The folding arm of a drone swings on one upright pin, put in from above and removable for service. Two ears, each 7.85 thick and 44 high over both, have 12 mm holes. Between them is a tongue with two PTFE-lined bushes of 12 mm bore, each 9 long with its flange, their outer ends 28 apart. Across the joint the pin carries up to 5 kN at full thrust. It is turned through up to 133 degrees at each folding and sits in rain and dust. The underside is open and within reach. We need 240 a year.

Strength and wear settle this pin. The load passes from the middle of each ear to the middle of the nearest bush, 8.6 mm away: 2.5 kN x 8.6 mm = 21.5 N m. On a 12 mm pin that is about 128 MPa. Hardened 420 stainless carries it easily, resists rust and gives the lined bushes a hard face to run on.

It is turned with grinding stock, hardened, then ground to 11.97, so it slides in by hand with little play. A relief under the head lets the grinding wheel run out. The head is 18 across and 3 high and rests on the upper ear. The shank is 49 long, and a 10 mm groove 0.3 below the lower ear takes a standard DIN 6799 clip, which comes off sideways.

The part in CadQuery (millimetres):

```python
"""Hinge pin."""

import cadquery as cq

PIN_D = 12
EAR_H = 44


def turned(profile):
    """The half section (r, z) of a round piece, to be revolved about z."""
    return cq.Workplane("XZ").polyline(profile).close()


PIN_R, PIN_END, PIN_GROOVE = PIN_D / 2 - 0.015, -EAR_H - 5, (5, -EAR_H - 0.3, -EAR_H - 1.6)   # the groove takes a DIN 6799 clip, size 10
PIN_HEAD, PIN_RELIEF = [(8.5, 3), (9, 2.5), (9, 0)], (PIN_R - 0.2, 0, -1.3)


def grooved(r, groove):
    floor, start, end = groove
    return [(r, start), (floor, start), (floor, end), (r, end)]


pin = turned([
    (0, 3),
    *PIN_HEAD,
    *grooved(PIN_R, PIN_RELIEF)[1:],
    *grooved(PIN_R, PIN_GROOVE),
    (PIN_R, PIN_END + 0.8),
    (PIN_R - 0.8, PIN_END),
    (0, PIN_END),
]).revolve(360, (0, 0, 0), (0, 1, 0))

result = pin
```
